The last gear in each drive wheel's gearbox is yours. It turns the axle of a robot vacuum's wheel at 80 rpm, with up to 0.6 N m for moments. Depths run from the motor's mounting face.

A nylon pinion drives it at 3.5:1: 12 teeth, module 0.7, shifted +0.3, depth 9.1 to 14.7, on an axis 18.9 mm away. On that same axis, at depth 5.5 to 9.1, turns a larger gear with a tip radius of 14.8 mm. The steel axle is 3.96 mm, with a knurl of 4.6 mm from depth 6 to 11.3 that has to carry the torque. One axle bush sits in a boss 11.3 mm across that reaches in from the cover to depth 11.7. The case's boss on the other side ends at depth 5.3. The cover's inner face is at 14.9. There is grease inside. 60,000 a year.

The pinion is nylon, so I mould the gear in acetal: 42 teeth of module 0.7, shifted −0.3 to suit the pinion at the standard distance. The teeth are 5 mm wide. At 0.6 N m they carry 0.6 / 0.0147 = 41 N.

The bush's boss reaches into the gear's own width, so the outer side is sunk to a diameter of 22.5 mm, which leaves a 1.9 mm web and a rim about 2.4 mm thick under the teeth.

The hub has to grip the axle beside the large gear on the next axis. That gear passes 18.9 − 14.8 = 4.1 mm from the centre, so the hub is 7.8 mm across. It runs from depth 5.5 to 11.5, with 0.2 mm of play to the boss at either end. The bore is 4.42 mm, 0.18 less than the knurl. The torque loads the knurl's surface, 5.3 mm long, with about 3.4 MPa of shear.

The model, in CadQuery:

```python
"""Wheel gear."""

import math
import cadquery as cq

DRAFT = 0.5
KNURL = 0.18  # how much a knurl's crests are larger than their hole
LAYER_2 = (5.5, 9.1)
LAYER_3 = (9.4, 14.4)
BUSH_SEAT = (11.7, 15.7)
SHIFT = 0.3
BACKLASH = 0.16
MODULES = (0.5, 0.6, 0.7)
WHEEL_WEB = 1.9
WHEEL_TEETH = 42


def toward(point, distance, angle):
    return point[0] + distance * math.cos(math.radians(angle)), point[1] + distance * math.sin(math.radians(angle))


AXLE_STEPS = [(3.6, -16, -3.2), (3.96, -3.2, 6), (4.6, 6, 11.3), (3.96, 11.3, 15.4)]  # diameter, from, to


def teeth(workplane, module, count, shift):
    """A 20 degree involute gear with a tooth on +x."""
    pitch, pressure = module * count / 2, math.radians(20)
    base, root, tip = pitch * math.cos(pressure), pitch - module * (1.25 - shift), pitch + module * (1 + shift)
    middle = (base + tip) / 2

    def half(r):
        roll = math.acos(min(base / r, 1))
        return math.degrees((math.pi / 2 + 2 * shift * math.tan(pressure) - BACKLASH / 2) / count + math.tan(pressure) - pressure - math.tan(roll) + roll)

    outline = workplane.moveTo(*toward((0, 0), root, -half(base)))
    for k in range(count):
        axis = k * 360 / count
        if k:
            outline = outline.lineTo(*toward((0, 0), root, axis - half(base)))
        outline = (
            outline.lineTo(*toward((0, 0), base, axis - half(base)))
            .threePointArc(toward((0, 0), middle, axis - half(middle)), toward((0, 0), tip, axis - half(tip)))
            .lineTo(*toward((0, 0), tip, axis + half(tip)))
            .threePointArc(toward((0, 0), middle, axis + half(middle)), toward((0, 0), base, axis + half(base)))
            .lineTo(*toward((0, 0), root, axis + half(base)))
        )
    return outline.close()


def make_wheel_gear():
    gear = (
        teeth(cq.Workplane("XY", origin=(0, 0, LAYER_3[0])), MODULES[2], WHEEL_TEETH, -SHIFT)
        .extrude(LAYER_3[1] - LAYER_3[0])
        .faces(">Z")
        .workplane(origin=(0, 0, 0))
        .circle(22.5 / 2)
        .cutBlind(LAYER_3[0] + WHEEL_WEB - LAYER_3[1])
    )
    boss_top = BUSH_SEAT[0] - 0.2
    boss = (
        cq.Workplane(cq.Plane(origin=(0, 0, boss_top), xDir=(1, 0, 0), normal=(0, 0, -1)))
        .circle(7.8 / 2)
        .extrude(boss_top - LAYER_2[0], taper=DRAFT)
    )
    return (
        gear.union(boss)
        .faces(">Z")
        .workplane(origin=(0, 0, 0))
        .hole(AXLE_STEPS[2][0] - KNURL)
    )


result = make_wheel_gear()
```
